This is the main member of a motorcycle's box rack: it runs back along one side, across behind and forward again along the other.

Distances run back along the member from the axis of an upright 16 mm hoop, whose two legs stand 232 mm apart and take the member's front ends. The member rises 4° to the rear.

- Supports from below, on both sides: posts at 86 mm, braces at 238 mm, legs at 350 mm.
- Three flat straps lie across the top at 86, 234 and 460 mm and carry the box. The box's floor ends at 553 mm; stay under it.

Box and load weigh 32 kg and are thrown up and down at three times their weight. The rear strap takes about two fifths. All joints are permanent. The rack is out in the rain every day. 2,000 a year.

Two of the three straps sit on or beside a support, so only the rear one bends the member. It lies 110 mm behind the legs. Two fifths of 940 N, halved between the sides, is about 190 N, and that makes 21 N·m. Tube of 16 x 2 mm has a modulus of 275 mm³ and sees 76 MPa, a third of what S235 yields at.

One tube bent to a U saves two welded corners at the rear, where the overhang is. The cross part lies 510 mm back, behind the last strap, with its outer face 35 mm short of the box's end. Both bends have a 32 mm radius, two diameters, which the tube takes without flattening.

The front ends are notched to fit round the hoop's legs, so the weld runs all round. It is powder coated with the rest of the rack after welding.

CAD program (OpenSCAD, mm):

```openscad
// Rack loop.
//
// The origin is on the road below the rear axle, with x forward and z up.
// Along the rack's slope the hoop's axis is at 62, and distances back from it count down.

$fn = 96;
eps = 0.01;

SIDES = [-1, 1];

PLATE = 4;
NOTCH_BACK = 4;
FRAME_Y = 100;
RACK_Z = 776;
RACK_SLOPE = 4;
RACK_D = 16;
RACK_WALL = 2;
RACK_BEND = 32;
RACK_Y = FRAME_Y + 2 * PLATE + RACK_D / 2;
RACK_FRONT = 62;
RACK_BACK = -448;

// A notched end stops short of the other tube's axis, so that its ears are blunt.
end = RACK_FRONT - NOTCH_BACK;

// A solid rod along the loop, with its open ends lengthened by extra.
module path(r, extra = 0) {
    bend_x = RACK_BACK + RACK_BEND;
    bend_y = RACK_Y - RACK_BEND;

    for (side = SIDES)
        scale([1, side, 1]) {
            translate([bend_x - eps, RACK_Y, 0])
                rotate([0, 90, 0])
                    cylinder(r = r, h = end + extra - bend_x + eps);
            translate([bend_x, bend_y, 0])
                rotate([0, 0, 90])
                    rotate_extrude(angle = 90)
                        translate([RACK_BEND, 0])
                            circle(r = r);
        }

    translate([RACK_BACK, 0, 0])
        rotate([90, 0, 0])
            cylinder(r = r, h = 2 * (bend_y + eps), center = true);
}

module piece() {
    difference() {
        path(RACK_D / 2);
        path(RACK_D / 2 - RACK_WALL, extra = 1);

        // The notches are upright, across the slope.
        for (side = SIDES)
            translate([RACK_FRONT, side * RACK_Y, 0])
                rotate([0, -RACK_SLOPE, 0])
                    cylinder(h = 100, r = RACK_D / 2, center = true);
    }
}

translate([0, 0, RACK_Z])
    rotate([0, RACK_SLOPE, 0])
        piece();
```
